- Keeps rain and dust out between a rover's lid and the flange below it, on the level part of the lid.
- Datum: the line where lid and flange bend down to the nose; x runs rearward, y from the middle.
- The flange is a band 30 wide along both sides and the rear. Its outer edge lies at y = ±258 and x = 494, with corners cut from (423, 258) to (494, 149).
- A separate seal covers the nose and meets this one at the bend.
- Ten M5 screws at x = 39, 210 and 381 (y = ±243), 451 (±194) and 480 (±101). Each enters a closed nut whose 10 mm head stands 2 mm above the flange and stops the lid.
- The lid comes off for service.
- 0 to 40 °C, outdoors.
- One per rover, 20 a year.

The nut heads fix the closed gap at 2 mm, so the screws can't crush the seal. I take 3 mm closed-cell EPDM foam, which is then squeezed by a third all round. Open-cell foam would let water through at that squeeze.

Self-adhesive sheet, laser cut, needs no die and stays on the flange when the lid is lifted. The gasket is a U that covers the full 30 mm band. Its holes are 11 mm, so the foam clears the 10 mm nut heads and doesn't ride up on them. At the tightest place, the cut corners, about 6 mm of foam still lies outside the hole. The nuts are closed below, so water that follows a screw stops there.

At the front the two legs run 1.5 mm past the bend line, to butt against the nose seal with no gap.

CAD program (CadQuery, mm):

```python
"""Top gasket. Its underside lies on the flange at z = 0; x = 0 is 231 behind the bend line, so the brief's x is this x + 231."""

from math import atan2, radians, tan
import cadquery as cq

SHEET = 2
HULL_REAR, HULL_HALF = 265, 260
CORNER_X, CORNER_Y, CORNER_R = 72, 110, 8  # the cut corners, and the outer radius of the wall's bends
NOSE_X = -231  # where the lid bends down
FOAM = 3  # gasket as cut
FLANGE_WIDTH = 30
LID_BOLTS = [(-192, 243), (-21, 243), (150, 243), (220, 194), (249, 101)]  # each on both sides


def both_sides(half):
    """Corners of a shape that is symmetric about the x axis."""
    return half + [(x, -y) for x, y in half[::-1]]


def paired(points):
    return [(x, side * y) for x, y in points for side in (-1, 1)]


def top_corners(inset, lap=0):
    """The corners of the lid's level part, that far inside the wall's outer face; it laps so far onto the bend."""
    slant = atan2(CORNER_Y, CORNER_X)
    end_y = HULL_HALF - CORNER_Y - inset * tan(radians(45) - slant / 2)
    cut = CORNER_X + inset * tan(slant / 2)
    return both_sides([(NOSE_X - lap, HULL_HALF - inset), (HULL_REAR - cut, HULL_HALF - inset), (HULL_REAR - inset, end_y)])


# the two gaskets butt over the bend
outer = top_corners(SHEET, 1.5)
inner = top_corners(SHEET + FLANGE_WIDTH, 1.5)

result = (
    cq.Workplane("XY")
    .polyline(outer + inner[::-1])
    .close()
    .extrude(FOAM)
    .edges("|Z and (not <X)")
    .fillet(CORNER_R)
    .faces(">Z")
    .workplane(origin=(0, 0, 0))
    .pushPoints(paired(LID_BOLTS))
    .hole(11)
)
```
